- Cross member under the plastic tray of a wheelbarrow; supports the floor and takes two of its bolts.
- Datum: middle of its top face; x across the barrow, y lengthwise, z up, mm.
- Welded between two tubes of 31.75 diameter, centres at x ±152, z -10.9.
- Three shallow flutes of the tray's floor rest on top, at x -110, 0 and 110.
- M8 carriage bolts come down at x ±110. Their 8 mm square necks reach 1 mm below the tray; 24 diameter washers and nuts go on from beneath.
- Shrinkage of the tray and welding error shift the bolts lengthwise by a few millimetres.
- Load: 1,000 N, shared by the flutes.
- Wet, outdoors.
- Two a barrow: 8,000 a year.

A folded channel, open downwards, offers the tray a flat top and leaves the nuts in reach. It is laser cut from 2.66 mm S355 and bent on the brake with a 3 mm inner radius.

At 50 mm wide and 16 mm deep its section modulus is 344 mm³. With 1,000 N spread over the 272 mm span the moment is 34 N·m and the stress 99 MPa.

The bolt openings are slots, 20 x 9 mm, running lengthwise. The 9 mm width keeps the square neck from turning, and the length takes up the tray's shrinkage.

The flanges stop at the tubes' widest points. The top face sits higher, where the tubes curve away, so a 38 mm wide tab at each end reaches 2.3 mm further and closes the gap for welding. The channel is galvanised with the frame.

CAD program (CadQuery, mm):

```python
"""Bearer."""

from math import sqrt
import cadquery as cq

FLUTE_H = 5
BOLT_X = 110
SLOT_W = 9
SLOT_L = 20
RAIL_D = 31.75
RAIL_X = 152
RAIL_Z = 318
RAIL_TOP = RAIL_Z + RAIL_D / 2
SHEET, SHEET_R = 2.66, 3
BEARER_Z = RAIL_TOP - FLUTE_H
BEARER_W = 50
BEARER_H = 16
BEARER_END = RAIL_X - RAIL_D / 2
TAB_W = 38
TAB_END = RAIL_X - sqrt((RAIL_D / 2) ** 2 - (BEARER_Z - SHEET - RAIL_Z) ** 2)  # the web reaches on to the rail's shoulder

inside = (
    cq.Workplane("XY", origin=(0, 0, -BEARER_H))
    .box(2 * BEARER_END, BEARER_W - 2 * SHEET, BEARER_H - SHEET, centered=(True, True, False))
    .edges("|X and >Z")
    .fillet(SHEET_R)
)
tabs = cq.Workplane("XY").rect(2 * TAB_END, TAB_W).extrude(-SHEET)
slots = (
    cq.Workplane("XY")
    .rarray(2 * BOLT_X, 1, 2, 1)
    .slot2D(SLOT_L, SLOT_W, 90)
    .extrude(-SHEET)
)

bearer = (
    cq.Workplane("XY", origin=(0, 0, -BEARER_H))
    .box(2 * BEARER_END, BEARER_W, BEARER_H, centered=(True, True, False))
    .edges("|X and >Z")
    .fillet(SHEET_R + SHEET)
    .cut(inside)
    .union(tabs)
    .cut(slots)
)

result = bearer
```
